This part carries a wafer pod on a load port's pins. Datum: wafers' axis, x to the door; heights above the pins' feet.

- Pins: 12 across, 13 high, at (80, ±115) and (-120, 0). 90° grooves, apex at 14.5, 10 mm of lead-in.
- The pod's blind bosses, 9 across, end at 9.5: (117, ±102), (0, ±43), (-62, ±105), (-122, ±28). The front two locate.
- Pod underside at 24 to 31, from 19 ahead of x = 90; its door frame comes down ahead of x = 144.
- Rubber purge grommets, 21 across, at (-108, ±100) and (120, ±150), need their shoulders held up at 16.5. The pod's sockets round them, 29 across, come down to 17.2.
- Earth leads, 3.8 (x) by 1.6, come down below 21 at (-5.5, ±153.2).
- Two sensing plugs, shank 9.8 across, in two of four places: (-100, ±30) and (-100, ±50).
- Conveyors run under both sides, near y = ±185.
- A front hold-down at (100, 0), and fork holes, 25 across, at (-112.5, ±135).
- Full pod 80 N; clamp pulls 100 N at the middle.
- Must conduct, and drain after washing at 60 °C.
- 30,000 a year.

Charge must reach the pins, so the material is carbon-filled polycarbonate. A straight-pull injection moulding forms all three grooves in one tool half, which keeps their positions true to each other.

The wall is 2.5 mm, hollow below. Grooves 27 mm wide at the mouth still take in the crown of a pin 10 mm off centre, with 3.5 mm to spare. The clamp pulls in the middle, away from the pins, so a grid of ribs about 2 mm thick and up to 21 mm high ties its opening to the grooves.

At the front bosses, a round collar of 9.15 mm sets the position and one slotted by 1.2 mm takes up moulding spread. The other six screw points only hold.

Ledges with 22 mm holes carry the grommets. Slots 3.7 mm wide pinch the 3.8 mm earth leads, with a flare above to guide them in. Ribs would trap wash water, so the cells have 5 mm drains. The trough of the rail behind the bumper, 221 by 11 mm and 3.5 mm deep, would keep about 8.5 cm³ of water, so it has two more through its floor, at (-175, ±100).

The model, in CadQuery:

```python
"""Base."""

from math import cos, hypot, radians, sqrt, tan
import cadquery as cq

DRAFT = 1
PRESS = 0.1   # interference of a pressed fit
FOOT = 1
APEX = 14.5
PINS = [(80, 115), (80, -115), (-120, 0)]
GROOVE_IN, GROOVE_OUT = 0.68, 13    # share of a pin's radius, and reach beyond the pin
SLOT_R = 151.5
DOOR_W = 365
TAPER = 1.5
SIDE_WALL, COVER = 5.3, 2.7    # thickness of the pod's side wall, and of the part of it that lies outside the earth lead
SIDE = SLOT_R + SIDE_WALL
RIB_T = 2
SCREWS = [(x, s * y) for x, y in ((117, 102), (0, 43), (-62, 105), (-122, 28)) for s in (1, -1)]
SCREW_BOSS, SCREW_SEAT = 9, 9.5
INLETS, OUTLETS = [(-108, 100), (-108, -100)], [(120, 150), (120, -150)]    # purge ports at the rear, and at the front
VEIN_W = 3.8
VEIN_T = 1.6
LEAD_X = -5.5
BASE_T, BASE_DRAFT, DECK, FRONT_DECK = 2.5, 12, 24.5, 16.5
BASE = [(144, 184, 14), (-36, 184, 60), (-100, 170, 60), (-134, 160, 13), (-134, 100, 20), (-152, 50, 20)]
HOLLOWS, HOLLOW_R = [(-63, 172), (-31, 177.5), (52, 180.5)], 30    # upright scoops in the sloping wall: x, and the y that they reach in to
BASIN = [(130, 116, 8), (106, 116, 8), (80, 143, 8), (-45, 143, 10), (-140, 22, 8)]
CONVEYOR = [(161, 193, 4), (-102, 193, 38), (-106, 150), (135, 150), (143, 177), (161, 177, 4)]
BUMPER, REAR_RAIL, CONVEYOR_LIP, BUMPER_LIP = [(-128, 141), (-169, 141, 3)], [(-167, 113), (-183, 113, 7)], 7, 11.5
LIP = [(-110, 16), (-101, 14), (-90, CONVEYOR_LIP, 15), (146, CONVEYOR_LIP, 10), (156, 3.8, 8), (165, 3.8)]    # the top of a rail's lip, which climbs the wall at the rear
GUSSETS = [(-76, 173, 10), (-49, 179, 10), (-23, 179, 10), (29, 182, 10), (54, 180.5, 10), (77, 182, 10), (96, 182, 11), (112, 182, 11.5), (126, 182, 12)]    # x, the wall's y, top
FOOT_NOTCH = [(-166.5, 0), (-166.3, 3), (-162.5, 4.5, 1), (-160.5, 0)]
FORK_HOLES, FORK_D, WELL_D = [(-112.5, 135), (-112.5, -135)], 25, 30.6
RIBS_ACROSS, RIBS_ALONG = (-80, -48, -17, 17, 48, 76), [(0, -86, -17), (0, 17, 86), (24, -80, 86), (40, -130, -80), (62, -115, 132), (88, -80, 132)]    # x; y, from, to
CELL_DRAIN_D, CELL_DRAINS = 5, [((19,), (-135, -86, -55, -32, 32, 54, 81)), ((54, 68), (-86, -55, -32, 10, 32, 54, 100)), ((96,), (100,)), ((120,), (-55, -32, 10, 32, 54))]    # y, x
REAR_DRAINS = [(-175, 100), (-175, -100)]    # in the trough of the rear rail
INFO_PADS = [(-100, y) for y in (-50, -30, 30, 50)]
INFO_D = 10
INFO_HEAD = 1.5
INFO_H = 9
RETAINERS = [(0, 36, 50), (100, 30, 60)]    # centre and front hold-downs: x, length, width
GROMMET_D = 21


def slope(angle):
    return tan(radians(angle))


def outline(corners, grow=0):
    """A sketch through corners (u, v) or (u, v, radius), grown all round."""
    points = [cq.Vector(c[0], c[1], 0) for c in corners]
    face = cq.Face.makeFromWires(cq.Wire.makePolygon(points, close=True))
    for u, v, radius in (c for c in corners if len(c) == 3):
        corner = min(face.Vertices(), key=lambda p: hypot(p.X - u, p.Y - v))
        face = face.fillet2D(radius, [corner])
    wire = face.outerWire()
    if grow:
        wire = wire.offset2D(grow, "intersection")[0]
    return cq.Sketch().face(wire)


def both_sides(corners):
    """Corners of a half outline, followed by their mirror images in the first axis."""
    return corners + [(c[0], -c[1], *c[2:]) for c in corners[::-1]]


def cones(places, z, bottom, top, height):
    """Upright cones that stand at height z on the places (x, y)."""
    solids = [cq.Solid.makeCone(bottom, top, height, cq.Vector(x, y, z)) for x, y in places]
    return cq.Workplane().newObject(solids).combine()


def cylinders(places, z, radius, height):
    return cq.Workplane(origin=(0, 0, z)).pushPoints(places).circle(radius).extrude(height)


def blade(plane, corners, root, draft=DRAFT):
    """A rib with that outline on the plane, root thick at its lowest corner and thinner above."""
    wire, foot = outline(corners).wires().val(), min(c[1] for c in corners)
    flanks = [
        wire.rotate(cq.Vector(0, foot, 0), cq.Vector(1, foot, 0), -s * draft).translate(cq.Vector(0, 0, s * root / 2))
        for s in (1, -1)
    ]
    return cq.Solid.makeLoft(flanks, True).moved(plane.location)


def throat(origin, width, height):
    """A slot that is narrowest at its origin and flares upwards, as a lead-in."""
    flare = 2 * 3.6 * slope(7)
    return (
        cq.Workplane(origin=origin)
        .rect(width, height)
        .workplane(offset=3.6)
        .rect(width + flare, height + flare)
        .loft(ruled=True)
        .union(cq.Workplane(origin=origin).rect(width, height).extrude(-0.6))
    )


def side(x):
    return SIDE / cos(radians(TAPER)) + x * slope(TAPER)


def groove(pin, wall):
    """One 90 degree groove of the coupling, or with a wall the ridge over it."""
    r, high = hypot(*pin), APEX + wall * sqrt(2)
    length = r + GROOVE_OUT - GROOVE_IN * r + 2 * wall
    return (
        cq.Workplane(cq.Plane((0, 0, FOOT), (*pin, 0), (0, 0, 1)))
        .center((GROOVE_IN * r + r + GROOVE_OUT) / 2, 0)
        .rect(length + 1, 2 * (high - FOOT))
        .workplane(offset=high - 0.3 - FOOT)
        .rect(length, 0.6)
        .loft(ruled=True)
    )


def basin(inset):
    """The room inside the base's border. On top, a grid of ribs in it ties the hold-downs to the grooves."""
    floor, reach = FOOT + BASE_T - inset, BASIN[3][1] + 2
    across = [(x, 0, RIB_T + 0.2, 2 * reach) for x in RIBS_ACROSS]
    along = [((a + b) / 2, s * y, b - a, RIB_T + 0.2) for y, a, b in RIBS_ALONG for s in ((1, -1) if y else (1,))]
    room = cq.Workplane(origin=(0, 0, floor)).placeSketch(outline(both_sides(BASIN), inset)).extrude(DECK, taper=-2)
    for x, y, length, width in [] if inset else across + along:
        room = room.cut(cq.Workplane(origin=(x, y, floor)).rect(length, width).extrude(DECK, taper=0.75))
    return room


def mound(inset=0):
    """The base's raised border and all that rises from its floor: the outside, or with inset = BASE_T the hollow under it."""
    profile = [(200, -9), (200, FRONT_DECK), (92, FRONT_DECK, 40), (62, DECK, 40), (-200, DECK), (-200, -9)]
    body = (
        cq.Workplane(origin=(0, 0, FOOT))
        .placeSketch(outline(both_sides(BASE), -inset))
        .extrude(DECK + 2, taper=BASE_DRAFT)
        .intersect(cq.Workplane("XZ").placeSketch(outline(profile, -inset)).extrude(DOOR_W, both=True))
    )
    body = (
        body.edges()
        .filter(lambda e: e.BoundingBox().zmin > FRONT_DECK - 4 and (e.Length() < 200 or abs(e.Center().y) > 1))
        .fillet(4 - inset)
    )
    scoops = [(x, s * (y + HOLLOW_R)) for x, y in HOLLOWS for s in (1, -1)]
    body = (
        body.cut(cones(scoops, FOOT, HOLLOW_R + inset, HOLLOW_R + inset + 0.4, DECK))
        .cut(basin(inset))
        .cut(cones(INLETS, FRONT_DECK - inset, WELL_D / 2 + inset, WELL_D / 2 + inset + 0.3, DECK - FRONT_DECK + 1))
    )
    for pin in PINS:
        body = body.union(groove(pin, BASE_T - inset))
    body = body.union(cones(SCREWS, FOOT, 9 - inset, 8.5 - inset, SCREW_SEAT - FOOT - inset))
    body = body.union(cylinders(INFO_PADS, FOOT, INFO_D / 2 + 4 - inset, INFO_HEAD + BASE_T - inset))
    for x, length, width in RETAINERS:
        pad = cq.Sketch().rect(length - 2 * inset, width - 2 * inset).vertices().fillet(6 - inset)
        body = body.union(cq.Workplane(origin=(x, 0, FOOT)).placeSketch(pad).extrude(9 - inset, taper=2))
    return body


def tray(corners, height):
    outside = cq.Workplane(origin=(0, 0, FOOT)).placeSketch(outline(corners)).extrude(height - FOOT, taper=DRAFT)
    inside = cq.Workplane(origin=(0, 0, FOOT + BASE_T)).placeSketch(outline(corners, -BASE_T)).extrude(height, taper=-DRAFT)
    return outside.cut(inside)


def base_holes():
    """Every opening through the base."""
    holes = cones(FORK_HOLES, FOOT + BASE_T + 1, FORK_D / 2 - 0.3, FORK_D / 2 + 0.2, DECK)
    # The ledge round each purge hole carries the grommet's shoulder
    holes = holes.union(cylinders(INLETS + OUTLETS, FRONT_DECK - BASE_T, GROMMET_D / 2 + 0.5, 2 * BASE_T))
    holes = holes.union(cylinders(SCREWS, SCREW_SEAT - BASE_T, 2.5, BASE_T))
    holes = holes.union(cones(INFO_PADS, FOOT + INFO_HEAD, INFO_D / 2, INFO_D / 2 + 0.08, INFO_H - INFO_HEAD))
    for s in (1, -1):
        origin = (LEAD_X, s * (side(LEAD_X) - COVER - VEIN_T / 2), DECK - BASE_T + 0.6)
        holes = holes.union(throat(origin, VEIN_W - PRESS, VEIN_T + 1))
    for x, length, width in RETAINERS:
        holes = holes.union(cq.Workplane(origin=(x, 0, FOOT + 9)).box(length - 20, width - 14, 2 * BASE_T))
    # Wash water drains from each cell between the ribs, and from the rear rail's trough
    drains = [(x, s * y) for rows, places in CELL_DRAINS for y in rows for x in places for s in (1, -1)]
    return holes.union(cones(drains + REAR_DRAINS, FOOT, CELL_DRAIN_D / 2, CELL_DRAIN_D / 2 + BASE_T * slope(DRAFT), BASE_T))


def collars(grow, taper):
    """A round collar and a slotted one take the shell's front bosses, and set the grooves to the door."""
    d = SCREW_BOSS + 0.15 + 2 * grow
    return (
        cq.Workplane(origin=(0, 0, SCREW_SEAT))
        .moveTo(*SCREWS[0]).circle(d / 2)
        .moveTo(*SCREWS[1]).slot2D(d + 1.2, d, 90)
        .extrude(BASE_T, taper=taper)
    )


def make_base():
    wall_y, floor = BASE[0][1], FOOT + BASE_T
    over_lip = outline([*LIP, (LIP[-1][0], DECK), (LIP[0][0], DECK)])
    rail = tray(CONVEYOR, LIP[0][1]).cut(cq.Workplane("XZ").placeSketch(over_lip).extrude(-DOOR_W))
    for x, y, top in GUSSETS:
        toe = CONVEYOR[0][1] - BASE_T - (0.5 if x > -70 else 2.5)
        corners = [(y - 1.5, floor - 1), (y - 1.5, top), (y + 1.5, top, 1), (toe, floor + 0.5), (toe + 0.1, floor - 1)]
        rail = rail.union(blade(cq.Plane.YZ((x, 0, 0)), corners, RIB_T + 0.4))
    corners = [(135, floor - 1), (135, 12.5), (138, 12.5, 1), (149, floor + 0.5), (149.2, floor - 1)]
    rail = rail.union(blade(cq.Plane.XZ((0, wall_y - 5, 0)), corners, RIB_T + 0.4))
    rail = rail.mirror("XZ", union=True)

    part = (
        mound()
        .union(rail)
        .union(tray(both_sides(BUMPER), BUMPER_LIP))
        .union(tray(both_sides(REAR_RAIL), CONVEYOR_LIP))
        .union(cones(INFO_PADS, FOOT, INFO_D / 2 + 2, INFO_D / 2 + 1.8, INFO_H))
    )
    for places, bore in ((FORK_HOLES, FORK_D), (INLETS, WELL_D + 0.6), (OUTLETS, WELL_D + 0.6)):
        deck = DECK if places[0][0] < 0 else FRONT_DECK
        part = part.union(cones(places, deck - 1, bore / 2 + 2.2, bore / 2 + 2, 3.5))
    part = part.cut(cones(INLETS + OUTLETS, FRONT_DECK, WELL_D / 2, WELL_D / 2 + 0.4, DECK - FRONT_DECK + 4))
    part = part.union(collars(2, DRAFT)).cut(collars(0, -2))
    part = part.cut(mound(BASE_T)).cut(base_holes())
    # A notch under each side of the bumper leaves a small foot at its corner
    notch = blade(cq.Plane.XZ((0, BUMPER[0][1] - 4, 0)), FOOT_NOTCH, 12)
    return part.cut(notch).cut(notch.mirror("XZ"))


result = make_base()
```
